- Floor and back of the recess where a kiosk's customer takes a coffee.
- Datum: ground (height) and outer face of the 1.5 mm front sheet (depth), in mm.
- Opening: 208 square, sill at 850. A light-curtain bar, 16 wide, stands inside each side wall, clear of the opening.
- Cup platform: 102 across, 108 deep, underside down to 837. Its post runs in a 30 mm collar welded into the floor.
- Under the floor a carriage rises to 822, between depths 62 and 73, and may overrun by 3.
- Recess roof: underside at 1,070.
- A cup sensor looks through the back at height 891: face 35.4 × 21.4, M3 screws 48 apart.
- Spills must run to a drain behind the platform: a stub, 12 outside and 9 inside, welded under the floor. Wiped daily.
- 100 a year.

Spilled coffee and milk lie in this piece, so it is 1.5 mm stainless 304 under its coat. Floor and back are one sheet, cut by laser and bent once with a 2 mm inside radius. That leaves no seam along the lowest line.

The floor falls 3° to the back. At the platform's centre it lies at 825, which keeps it under the platform and leaves 3 mm over the carriage. At the front it is 19 mm under the sill. The width of 256 puts each curtain bar 8 mm outside the opening.

The back stands 215 deep, so a 9 mm drain hole fits at 203, behind the platform. About 0.3 mm of liquid can stay in the crease beyond it and has to be wiped out. The collar's hole is 30.2 mm. The back has a 36 × 22 window and two 3.4 mm screw holes.

The model, in CadQuery:

```python
"""Hatch box."""

from math import cos, radians, sin, tan
import cadquery as cq

SHEET = 1.5  # thickness
BEND = 2  # inside radius on the brake
HATCH_W, HATCH_D, HATCH_TOP = 256, 215, 1070
HATCH_FLOOR = 825
HATCH_FALL = 3
COLLAR_HOLE = 30.2
DRAIN_AT = (0, 203)
DRAIN_BORE = 9
SENSOR_W, SENSOR_H, SENSOR_Z, SENSOR_PITCH = 36, 22, 891, 48
LIFT_Y = 108
CLEAR = {2.5: 2.9, 3: 3.4, 4: 4.5, 5: 5.5, 6: 6.6, 8: 9}


def hatch_floor(y, below=0):
    """The height of the pickup recess's floor at y, or of a layer so far under its face."""
    return HATCH_FLOOR + (LIFT_Y - y) * tan(radians(HATCH_FALL)) - below / cos(radians(HATCH_FALL))


def on_hatch_floor(x, y):
    fall = radians(HATCH_FALL)
    return cq.Plane(origin=(x, y, hatch_floor(y)), xDir=(1, 0, 0), normal=(0, sin(fall), cos(fall)))


def make_hatch_box():
    """Floor and back of the pickup recess. The recess is stainless under its coat, and its seams are welded tight."""
    back = HATCH_D + SHEET
    lean = SHEET / 2 * sin(radians(HATCH_FALL))  # the front edge is square to the sloping floor
    box = (
        cq.Workplane("YZ")
        .polyline([
            (SHEET - lean, hatch_floor(SHEET - lean, SHEET)),
            (back, hatch_floor(back, SHEET)),
            (back, HATCH_TOP),
            (HATCH_D, HATCH_TOP),
            (HATCH_D, hatch_floor(HATCH_D)),
            (SHEET + lean, hatch_floor(SHEET + lean)),
        ])
        .close()
        .extrude(HATCH_W / 2, both=True)
    )
    # the bend, inside and outside
    box = box.edges(cq.selectors.NearestToPointSelector((0, HATCH_D, hatch_floor(HATCH_D)))).fillet(BEND)
    box = box.edges(cq.selectors.NearestToPointSelector((0, back, hatch_floor(back, SHEET)))).fillet(BEND + SHEET)

    for d, at in ((COLLAR_HOLE, (0, LIFT_Y)), (DRAIN_BORE, DRAIN_AT)):
        box = box.cut(cq.Workplane(on_hatch_floor(*at)).circle(d / 2).extrude(2 * SHEET, both=True))

    # sensor window and its two screw holes
    sensor = cq.Workplane("XZ", origin=(0, HATCH_D + SHEET / 2, SENSOR_Z))
    box = box.cut(sensor.rect(SENSOR_W, SENSOR_H).extrude(SHEET, both=True))
    box = box.cut(sensor.rarray(SENSOR_PITCH, 1, 2, 1).circle(CLEAR[3] / 2).extrude(SHEET, both=True))
    return box


result = make_hatch_box()
```
